- Five a year of a wall that closes one side of a hexagonal rover body and helps to space its two plates.
- Datum: body centre, x square to this side, z = 0 midway between the plates.
- Plates: inner faces 40.4 apart, edges at x = 156. Each has two holes for 2.9 mm thread-forming screws at x = 139, y = 28 and -28.
- Legs: with their swing limited to 50 degrees on this side, the hip brackets pass just outside the gap between the plates, at x = 158, about 41 either side of the middle.
- A leg's 5 mm lead leaves between the plates 71 to one side.
- Air must pass to the electronics: at least 300 mm² of opening.
- Load: clamping by the screws, and knocks by hand. Dry, dusty hall.

This is a light wall with two screw posts, needed five times a year. Sintered nylon makes it in one piece without tooling, built with its outer face down.

The wall is 3 mm thick and ends flush with the plates at x = 156, so the hip brackets pass it with 2 mm to spare. It is 118 mm long and stops 12 mm short of the lead's middle.

The screws sit 17 mm behind the outer face. Two pillars of 9 mm stand there, each joined to the wall by a 3 mm web. They run the full 40.4 mm, so the screws clamp the plates on solid posts and not on the thin wall. One 2.3 mm pilot runs right through each pillar and takes a screw from either end.

A 38 x 10 mm slot gives 380 mm² for the air.

CAD program (FreeCAD, mm):

```python
"""Side wall."""

import FreeCAD as App
import Part
from FreeCAD import Vector

PILOT = 2.3
SERVO_H = 38
HORN_Z = 8.4
FORK = 26.2  # half the outer width of a leg joint's fork; with the servo's sizes it sets the gap between the plates
SERVO_TOP = FORK - HORN_Z
SERVO_BASE = SERVO_H - SERVO_TOP
BODY_FLAT = 156
GRID_ROWS, GRID_PITCH = (109, 139), 28
WALL_L = 118
WALL_T = 3
PILLAR_D = 9
WALL_SLOT = (38, 10)
WALL_SLOT_AT = (-4, -5)


def block(x, y, z):
    """A box between two values on each axis."""
    return Part.makeBox(x[1] - x[0], y[1] - y[0], z[1] - z[0], Vector(x[0], y[0], z[0]))


def both(size):
    return -size / 2, size / 2


def boss(d, z0, z1, at):
    """Upright cylinders from z0 to z1."""
    return [Part.makeCylinder(d / 2, z1 - z0, Vector(x, y, z0)) for x, y in at]


WALL_PILOTS = [(GRID_ROWS[1], s * GRID_PITCH) for s in (-1, 1)]


def make_side_wall():
    wall = block((BODY_FLAT - WALL_T, BODY_FLAT), both(WALL_L), both(2 * SERVO_BASE))
    ribs = [
        block((x, BODY_FLAT - WALL_T), (y - WALL_T / 2, y + WALL_T / 2), both(2 * SERVO_BASE))
        for x, y in WALL_PILOTS
    ]
    pillars = boss(PILLAR_D, -SERVO_BASE, SERVO_BASE, WALL_PILOTS)
    wall = wall.multiFuse(ribs + pillars).removeSplitter()
    for pilot in boss(PILOT, -SERVO_BASE, SERVO_BASE, WALL_PILOTS):
        wall = wall.cut(pilot)
    y, z = WALL_SLOT_AT
    width, height = WALL_SLOT
    slot = block(
        (BODY_FLAT - WALL_T, BODY_FLAT),
        (y - width / 2, y + width / 2),
        (z - height / 2, z + height / 2),
    )
    return wall.cut(slot)


result = make_side_wall()
Part.show(result)
```
